A plastic cover protects two small motors that hang from a flat aluminium plate in a prosthetic knee. This part seals the joint between them.

- Cover rim: a rounded rectangle, 13.8 × 38.4 mm outside, with 6 mm corners and a 1.2 mm wall.
- With the cover screwed home, the gap between rim and plate is 0.8 mm.
- One screw in the middle of the cover closes the joint, so the part must seal at low force.
- Inside, the motors' flanges reach to 5 mm from the long centre line and 17.5 mm from the short one. They must not be touched.
- Immersion to IP67, sweat, and traces of hydraulic oil.
- It is replaced whenever the cover is opened; production needs 8,000 a year.

Oil traces decide the rubber: NBR stands them, and water as well. The joint is flat, so a ring cut from sheet on a steel-rule die is all it needs.

The sheet is 1 mm thick. In the 0.8 mm gap it is squeezed by 0.2 mm, a fifth of its height, which follows small waves in the moulded rim without asking much of the single screw.

The outside matches the rim, 13.8 × 38.4 mm with 6 mm corners, so the gasket can be lined up by eye and nothing stands out. The band is 1.2 mm wide, the same as the wall. The motors' flanges are then 0.7 mm away at the long sides and 0.5 mm at the ends.

The ends decide the width. Under the 1.2 mm wall the squeeze displaces 1.2 × 0.2 = 0.24 mm² of rubber; half of it goes inward and, in the 0.8 mm gap, moves the edge by about 0.15 mm. That leaves about 0.35 mm, so a gasket laid 0.3 mm off stays clear of the flanges, and it still covers 0.9 mm of the wall. A 1.5 mm band, with 0.3 mm to spare inside the wall, would have only 0.2 mm at the ends, or 0.05 mm when squeezed, and would touch a flange if it were laid 0.1 mm off.

The part in build123d (millimetres):

```python
"""Drive gasket. Its centre lies at x = 24.5, y = 0, and its long sides run along y."""

from build123d import *

VALVE_X = 24.5
PLATE_REAR = 31.4
COVER_HALF = 19.2
COVER_WALL = 1.2
COVER_CORNER = 6
GASKET = 1


def cover_outline(grow, z):
    with BuildSketch(Plane.XY.offset(z)) as sketch:
        with Locations((VALVE_X, 0)):
            RectangleRounded(2 * (PLATE_REAR - VALVE_X + grow), 2 * (COVER_HALF + grow), COVER_CORNER + grow)
    return sketch.sketch


with BuildPart() as gasket:
    extrude(cover_outline(0, 0), GASKET)
    extrude(cover_outline(-COVER_WALL, 0), GASKET, mode=Mode.SUBTRACT)  # no wider than the wall, to clear the motors' flanges

result = gasket.part
```
